The rotor core of a ten-pole servo motor is stacked from thin sheets; design the sheet.

- Shaft 22.02 across, with a round-ended key 5 wide and 45 long, whose top lies 13 from the axis.
- Two packs, 22.5 long each, sit end to end on the key. Their poles must be 3° apart, to soften cogging.
- Each pack carries ten arc magnets of 32°, 3 thick, with an inner radius of 19.32. They are glued on and need spacing and support at their sides.
- Peak torque is 7.1 N m, through the key.
- 3,000 rpm; flux in the core is nearly steady.
- The packs must hold together before they reach the shaft.
- Each pack ends in a variant of this sheet, which closes it. Without those, the need is 1,760,000 sheets a year.

At this number the sheet comes from a progressive die. Nearly steady flux allows 0.5 mm electrical steel.

The disc is 38.6 across, which leaves 0.02 for glue under the magnets. Ten ribs, 1.2 wide and 2 high, stand in the gaps between them. A gap of 4° is 1.35 wide at that radius, so the magnets are spaced closely and have a flank to bear on.

The ribs are set 1.5° off symmetry with the keyway. Turn one pack over and its poles shift by 3° against the other's, so a single sheet serves both packs.

The 22 bore grips the shaft by 0.02 and centres the pack. The 5.05 keyway takes the torque: 645 N on 2 x 40 mm of straight flank is about 8 MPa.

Four half-sheared pegs, 2 across and 0.3 high, press into pits in the next sheet, so the pack leaves the die in one piece.

The model, in build123d:

```python
"""Rotor lamination."""

from math import cos, radians, sin
from build123d import *

SHEET = 0.5
INTERLOCK_D = 2
INTERLOCK_H = 0.3
INTERLOCK_GRIP = 0.01
POLES = 10
SKEW = 3
CORE_D = 38.6
CORE_BORE = 22
ROTOR_LOCK_R = 15.3
POLE_RIB = (1.2, 2)  # width and height of the ribs that space the magnets and bear on their flanks
KEY = (5, 5, 20)
KEYWAY_DEPTH = 3


def polar(r, angle, z=0):
    return (r * cos(radians(angle)), r * sin(radians(angle)), z)


def interlocks(places, end, sheet, height):
    """Pegs above and pits below, in the sheet that is being built; the sheet that ends a pack has holes there."""
    for x, y, _ in places:
        add(Solid.make_cylinder(INTERLOCK_D / 2, sheet if end else height, Plane((x, y, 0))), mode=Mode.SUBTRACT)
        if not end:
            add(Solid.make_cylinder((INTERLOCK_D + INTERLOCK_GRIP) / 2, height, Plane((x, y, sheet))))


ROTOR_LOCKS = [polar(ROTOR_LOCK_R, 45 + 90 * k) for k in range(4)]
end = False

with BuildPart() as lamination:
    with BuildSketch():
        Circle(CORE_D / 2)
        with PolarLocations(CORE_D / 2, POLES, 180 / POLES + SKEW / 2):
            RectangleRounded(2 * POLE_RIB[1], POLE_RIB[0], 0.3)
        Circle(CORE_BORE / 2, mode=Mode.SUBTRACT)
        RectangleRounded(KEY[0] + 0.05, CORE_BORE / 2 - KEYWAY_DEPTH + KEY[1] + 0.2, 0.3, align=(Align.CENTER, Align.MIN), mode=Mode.SUBTRACT)
    extrude(amount=SHEET)
    interlocks(ROTOR_LOCKS, end, SHEET, INTERLOCK_H)

result = lamination.part
```
